This is the top half of a 29 g folding quadcopter's body. Positions are from the body's centre, nose toward −x, heights from the ground.

- Meets the lower shell at 20.1. Waist 28.6 x 30 mm; ears of 4.8 mm radius centred at (±16.7, ±16.7).
- Pivots four arms at the ear centres: bore 3.6 mm, top face at 19.9. Two 0.5 mm leads rise in each bore and must turn inward.
- Carries a 0.8 mm board, upper face at 20.1, holes at (±7.2, ±10.8).
- Takes 1.4 mm screws from below at (±9.8, ±12.8), through a floor whose upper side is at 13.2, with 2.86 mm sockets sunk in it to 12.7.
- Holds down a second board, upper face at 15.35, notched 3.4 mm wide at (0, ±12.7).
- Clears a 5.8 mm power key at x = 11.1, and an 8 mm square camera in the front wall, centred at 17.3.
- Holds a glued-on nose, whose two keys enter the front wall beside the camera, out to y = ±5.24 and up to 21.36.
- Seats a 4.1 mm light disc at x = −4.5 and a lens on each ear.
- Survives 1 m falls. 300,000 a year.

Nearly everything hangs from this shell, so it is also the assembly tray. It is moulded in ABS, which is tough enough for falls, and parts at the seam, so posts, stubs and legs all point down the draw.

The deck is a shallow dome, 1.0 mm thick at the middle, with a raised panel hollowed beneath to keep the wall even. Each ear carries a 3.5 mm stub, 1.6 mm long, with a shoulder 0.05 mm above the arm. A 1.4 mm slot runs from the stub's axis to the inside, so leads are laid in, not threaded.

The shell screws have their own 2.8 mm posts reaching down to 12.7. Tightening them therefore closes the body without clamping the arms. Each post is tied to a rest for the upper board and to the side wall. Two legs with 3 mm tongues locate the second board and stop it from rising.

CAD program (CadQuery, mm):

```python
"""Upper shell."""

import math
import cadquery as cq

WALL = 1.0
DRAFT = 0.6
HINGE_XY = 16.7
CORNERS = {"front right": 135, "front left": 225, "rear left": 315, "rear right": 45}
HINGE_R = HINGE_XY * math.sqrt(2)
FLOOR_Z = 13.2
SEAM_Z = 20.1
CROWN_Z = 24.7
CROWN_R = 120
ROOF_Z, ROOF_R = 23.7, 100  # inside of the deck
BODY_X, BODY_Y, EAR_R = 14.3, 15.0, 4.8
SEAM_PLAN = (BODY_X, BODY_Y, HINGE_XY, EAR_R, 4.5, 6.0)
SKIRT_Z, SKIRT_X = 24.9, 13.1
SKIRT_PLAN = (SKIRT_X, 13.8, 17.0, 2.9, 6.0, 8.0)
PANEL = [(1.4, 5.6, 5.6), (-11.4, 5.6, 3.1), (-11.4, 11.9, 3.1), (11.8, 11.9, 2.6), (11.8, 7.5, 2.6), (4.7, 3.4, 5.8)]
PANEL_H, PANEL_FOOT, PANEL_HOLLOW = 0.75, 23.0, 22.0
KEY_X, HUMP_R, HUMP_END, HUMP_H = 11.1, 4.9, 16.2, 1.0
KEY_R, KEY_SLOT, KEY_END, KEY_MOUTH = 2.9, 0.5, 14.0, 50
DISC_X, DISC_D, DISC_Z, DISC_STEM = -4.5, 4.1, 24.5, 2.2
LENS_IN = (-1.1, 1.7)
LENS_OUT = (1.7, 2.5)
LENS_SUNK = 0.45
PIPE_X = -2.25
PIPE_L = 0.9
PIPE_W = 1.0
PLAY = 0.12
NOSE_KEY_Y, BOSS_Z = 5.3, 22.4  # half the width of the notch for the nose's keys; the foot of the disc's boss
CAMERA_Z = 17.3
CAMERA_W = 8.0
STUB_D = 3.5
STUB_H = 1.6
END_PLAY = 0.05
SHOULDER_R = 2.4
WAY_W = 1.4
WAY_OUT_Z = 20.35
POST_X, POST_Y, POST_D, POST_Z, PILOT_TOP = 9.8, 12.8, 2.8, 12.7, 22.3
PILOT_D = 1.1
ARM_Z1 = 19.9
BOARD_T = 0.8
REST_X, REST_Y, REST_D = 7.2, 10.8, 2.8
BOARD_SCREW_L = 4
LEG_L, LEG_TOP, LEG_TONGUE, LEG_Y = 8.0, 23.2, 3.0, 12.85
QUARTERS = [(1, 1), (-1, 1), (-1, -1), (1, -1)]
BOARD_HOLES = [(i * REST_X, k * REST_Y) for i, k in QUARTERS]
POSTS = [(i * POST_X, k * POST_Y) for i, k in QUARTERS]
TAPE_T = 2.0
SQUEEZE = 0.65
WIFI_Z = FLOOR_Z + TAPE_T - SQUEEZE
WIFI_TOP = WIFI_Z + BOARD_T
SWITCH_H, PLUNGER_H = 1.4, 0.5


def polar(r, angle):
    return r * math.cos(math.radians(angle)), r * math.sin(math.radians(angle))


def lean(height):
    return height * math.tan(math.radians(DRAFT))


def both_sides(half):
    return [(x, -y, r) for x, y, r in half] + half[::-1]


def rounded(corners):
    """A closed outline through corners (x, y, radius)."""
    points, runs = [cq.Vector(x, y, 0) for x, y, _ in corners], []
    for k, (_, _, r) in enumerate(corners):
        p = points[k]
        a, b = (points[k - 1] - p).normalized(), (points[(k + 1) % len(points)] - p).normalized()
        half = math.acos(a.dot(b)) / 2
        runs.append((p + a * (r / math.tan(half)), p + (a + b).normalized() * (r / math.sin(half) - r), p + b * (r / math.tan(half))))
    edges = []
    for run, following in zip(runs, runs[1:] + runs[:1]):
        if (run[0] - run[2]).Length > 1e-6:
            edges.append(cq.Edge.makeThreePointArc(*run))
        if (run[2] - following[0]).Length > 1e-6:
            edges.append(cq.Edge.makeLine(run[2], following[0]))
    return cq.Workplane("XY").newObject([cq.Wire.assembleEdges(edges)]).toPending()


def plan(sizes, z, inset=0.0):
    """The body's outline: a waist and four round ears, joined by hollow blends."""
    x, y, c, r, r_end, r_side = (v + way * inset for v, way in zip(sizes, (-1, -1, 0, -1, 1, 1)))
    ear = cq.Vector(c, c, 0)
    end = cq.Vector(x + r_end, c - math.sqrt((r + r_end) ** 2 - (x + r_end - c) ** 2), 0)
    side = cq.Vector(c - math.sqrt((r + r_side) ** 2 - (y + r_side - c) ** 2), y + r_side, 0)
    to_end, to_side = (end - ear).normalized(), (side - ear).normalized()
    quarter = [
        cq.Vector(x, end.y, 0),
        end + (cq.Vector(-1, 0, 0) - to_end).normalized() * r_end,
        ear + to_end * r,
        ear + cq.Vector(*polar(r, 45), 0),
        ear + to_side * r,
        side + (cq.Vector(0, -1, 0) - to_side).normalized() * r_side,
        cq.Vector(side.x, y, 0),
    ]
    quarter = [(p.x, p.y) for p in quarter]
    half = quarter + [(-px, py) for px, py in reversed(quarter)]
    points = half + [(-px, -py) for px, py in half]
    outline = cq.Workplane("XY", origin=(0, 0, z)).moveTo(*points[0])
    for k in range(0, len(points), 7):
        if k:
            outline = outline.lineTo(*points[k])
        for j in (k + 1, k + 3, k + 5):
            outline = outline.threePointArc(points[j], points[j + 1])
    return outline.close().val()


def crown(lift=0.0, x=0.0, top=CROWN_Z, radius=CROWN_R):
    """The ball of which the deck is a cap, grown by lift."""
    return cq.Workplane(cq.Plane((x, 0, top - radius), xDir=(0, 0, -1), normal=(0, 1, 0))).sphere(radius + lift)


HINGES = [cq.Location((*polar(HINGE_R, bearing), 0), (0, 0, bearing)) for bearing in CORNERS.values()]


def skirted(inset, ball):
    """The upper body: the leaning skirt under a crown."""
    skirt = cq.Solid.makeLoft([plan(SEAM_PLAN, SEAM_Z, inset), plan(SKIRT_PLAN, SKIRT_Z, 1.1 * inset)], True)
    return cq.Workplane(obj=skirt).intersect(ball)


def panel_plan(inset=0.0):
    outline = rounded(both_sides(PANEL))
    return outline.offset2D(-inset) if inset else outline


def hump_plan(inset=0.0):
    r = HUMP_R - inset
    return rounded(both_sides([(KEY_X - r, r, r), (HUMP_END - inset, r, 1.9 - inset)]))


def raised(outline, z, taper, ball, edge=0.0):
    """A drafted pad that rises from z to a crown."""
    pad = outline.extrude(CROWN_Z + 1.5 - z, taper=taper).translate((0, 0, z)).intersect(ball)
    return pad.faces("%SPHERE").edges().fillet(edge) if edge else pad


def lens_recess():
    """All that lies over the floor of a lens's recess, about the hinge's axis. It runs out at the ear's tip."""
    (x0, r0), (x1, r1) = LENS_IN, LENS_OUT
    side = 90 + math.degrees(math.asin((r1 - r0) / (x1 - x0)))
    r0, r1 = r0 + 0.12, r1 + 0.12
    (ax, ay), (bx, by) = polar(r0, side), polar(r1, side)
    lens = (
        cq.Workplane("XY", origin=(0, 0, SEAM_Z))
        .moveTo(x1 + bx, -by)
        .threePointArc((x1 + r1, 0), (x1 + bx, by))
        .lineTo(x0 + ax, ay)
        .threePointArc((x0 - r0, 0), (x0 + ax, -ay))
        .close()
        .extrude(CROWN_Z - SEAM_Z)
    )
    runout = (
        cq.Workplane("XY", origin=(EAR_R - 0.5, 0, SEAM_Z))
        .rect(3, 1.7 * LENS_OUT[1])
        .extrude(CROWN_Z - SEAM_Z)
    )
    return lens.union(runout).cut(crown(-LENS_SUNK, -HINGE_R))


def key_opening():
    """The power key's outline, and the horseshoe slot round it, which is open toward the tail."""
    r = KEY_R + KEY_SLOT / 2
    x, y = polar(r, KEY_MOUTH)
    left_end, right_end = cq.Vector(KEY_END, y - 0.35, 0), cq.Vector(KEY_END, 0.35 - y, 0)
    left_start, right_start = cq.Vector(KEY_X + x, y, 0), cq.Vector(KEY_X + x, -y, 0)
    ring = cq.Edge.makeThreePointArc(right_start, cq.Vector(KEY_X - r, 0, 0), left_start)
    left = cq.Edge.makeTangentArc(left_start, cq.Vector(y, -x, 0), left_end)
    right = cq.Edge.makeTangentArc(right_start, cq.Vector(y, x, 0), right_end)
    slot = cq.Wire.assembleEdges([right, ring, left]).offset2D(KEY_SLOT / 2)[0]
    key = cq.Wire.assembleEdges([right, ring, left, cq.Edge.makeLine(left_end, right_end)])
    key, slot = (cq.Solid.extrudeLinear(wire, [], cq.Vector(0, 0, 5)) for wire in (key, slot))
    return cq.Workplane(obj=key).union(slot)


def upper_stub():
    """The hinge's upper pivot with its thrust shoulder."""
    r, tip, shoulder = STUB_D / 2, ARM_Z1 - STUB_H, ARM_Z1 + END_PLAY
    return (
        cq.Workplane("XZ")
        .polyline([(0, tip), (r - 0.3, tip), (r, tip + 0.3), (r, shoulder), (SHOULDER_R, shoulder),
                   (SHOULDER_R + 0.2, CROWN_Z), (0, CROWN_Z)])
        .close()
        .revolve(360, (0, 0, 0), (0, 1, 0))
        .intersect(crown(-LENS_SUNK - 0.2, -HINGE_R))
    )


def lead_way():
    """A slot in the upper pivot, from its axis to the body's side, into which the leads are laid."""
    tip = ARM_Z1 - STUB_H
    return (
        cq.Workplane("XY", origin=(0, 0, tip))
        .moveTo(0, -WAY_W / 2)
        .threePointArc((WAY_W / 2, 0), (0, WAY_W / 2))
        .lineTo(-SHOULDER_R - 0.4, WAY_W / 2)
        .lineTo(-SHOULDER_R - 0.4, -WAY_W / 2)
        .close()
        .extrude(WAY_OUT_Z + 0.45 - tip)
    )


def posts():
    """Four rests for the flight board, each tied to a screw post that runs down to the lower shell, and so to the wall."""
    height = CROWN_Z - SEAM_Z
    rest = cq.Solid.makeCone(REST_D / 2, REST_D / 2 + lean(height), height, cq.Vector(REST_X, REST_Y, SEAM_Z))
    foot = cq.Wire.makePolygon(
        [cq.Vector(x, y, SEAM_Z) for x, y in ((REST_X + 0.4, REST_Y - 0.5), (POST_X + 0.9, POST_Y), (POST_X + 0.5, BODY_Y),
                                              (REST_X + 0.9, BODY_Y), (REST_X - 0.3, REST_Y + 0.5))],
        close=True,
    )
    head = foot.offset2D(lean(height), "intersection")[0].translate(cq.Vector(0, 0, height))
    tie = cq.Solid.makeLoft([foot, head], True)
    post_h = PILOT_TOP + 0.9 - POST_Z
    post = cq.Solid.makeCone(POST_D / 2, POST_D / 2 + lean(post_h), post_h, cq.Vector(POST_X, POST_Y, POST_Z))
    return (
        cq.Workplane(obj=rest)
        .union(tie)
        .intersect(skirted(WALL / 2, crown(-0.15)))
        .union(post)
        .faces("<Z")
        .edges()
        .chamfer(0.2)
        .mirror("YZ", union=True)
        .mirror("XZ", union=True)
    )


def pilot(depth):
    """The hole for a tapping screw, with its lead-in."""
    hole = cq.Solid.makeCone(PILOT_D / 2 + 0.03, PILOT_D / 2 + 0.03 - lean(depth), depth)
    return cq.Workplane(obj=hole).union(cq.Solid.makeCone(PILOT_D / 2 + 0.2, PILOT_D / 2 - 0.1, 0.5))


def leg():
    """It lines up the side walls and holds the camera board down; its tongue enters a notch of that board."""
    y, half = BODY_Y - WALL - PLAY, LEG_TONGUE / 2
    foot = y - lean(SEAM_Z - WIFI_Z)
    blade = (
        cq.Workplane("YZ")
        .polyline([(LEG_Y + 0.2, WIFI_Z), (foot - 0.3, WIFI_Z), (foot, WIFI_Z + 0.5), (y, SEAM_Z), (y + 0.34, SEAM_Z),
                   (y - 0.41, LEG_TOP), (LEG_Y - lean(LEG_TOP - WIFI_Z), LEG_TOP), (LEG_Y, WIFI_Z + 0.3)])
        .close()
        .extrude(LEG_L / 2, both=True)
    )
    beside = (
        cq.Workplane("XZ")
        .polyline([(half - 0.3, WIFI_Z), (LEG_L, WIFI_Z), (LEG_L, WIFI_TOP), (half, WIFI_TOP), (half, WIFI_Z + 0.3)])
        .close()
        .extrude(BODY_Y, both=True)
    )
    return blade.cut(beside).cut(beside.mirror("YZ"))


PIP_Z = SEAM_Z + SWITCH_H + PLUNGER_H


def make_upper_shell():
    shell = skirted(0, crown()).faces("%SPHERE").edges().fillet(0.3)
    shell = shell.union(raised(panel_plan(), PANEL_FOOT, 8, crown(PANEL_H), 0.25))
    shell = shell.union(raised(hump_plan(), SEAM_Z, 1, crown(HUMP_H), 0.8))
    # Hollowed to an even wall
    shell = shell.cut(skirted(WALL, crown(top=ROOF_Z, radius=ROOF_R)))
    shell = shell.cut(raised(panel_plan(1.2), PANEL_HOLLOW, 1, crown(PANEL_H - WALL)))
    shell = shell.cut(raised(hump_plan(WALL), SEAM_Z, 1, crown(HUMP_H - WALL)))
    shell = shell.cut(key_opening().translate((0, 0, PIP_Z)))
    # Hinge pivots, and recesses for the lenses with windows for their light pipes
    window = (
        cq.Workplane("XY", origin=(PIPE_X, 0, SEAM_Z))
        .rect(PIPE_L + 0.1, PIPE_W + 0.1)
        .extrude(CROWN_Z - SEAM_Z)
    )
    stub, recess, way = upper_stub(), lens_recess(), lead_way()
    for place in HINGES:
        shell = shell.union(stub.val().moved(place))
        for tool in (recess, way, window):
            shell = shell.cut(tool.val().moved(place))
    shell = shell.union(posts())
    for x, y in BOARD_HOLES:
        shell = shell.cut(pilot(BOARD_SCREW_L - BOARD_T + 0.5).translate((x, y, SEAM_Z)))
    for x, y in POSTS:
        shell = shell.cut(pilot(PILOT_TOP - POST_Z).translate((x, y, POST_Z)))
    shell = shell.union(leg()).union(leg().rotate((0, 0, 0), (0, 0, 1), 180))
    # Seat of the light disc, and the notch for the camera and the nose's keys
    boss = cq.Workplane("XY", origin=(DISC_X, 0, BOSS_Z))
    return (
        shell.cut(cq.Workplane("XY", origin=(DISC_X, 0, DISC_Z)).circle(DISC_D / 2 + 0.15).extrude(1))
        .union(boss.circle(DISC_STEM / 2 + WALL).extrude(1.5))
        .cut(cq.Workplane("XY", origin=(DISC_X, 0, BOSS_Z)).circle(DISC_STEM / 2).extrude(3))
        .cut(cq.Workplane("XY", origin=(-BODY_X, 0, CAMERA_Z)).box(4, 2 * NOSE_KEY_Y, CAMERA_W + 2 * PLAY))
    )


result = make_upper_shell()
```
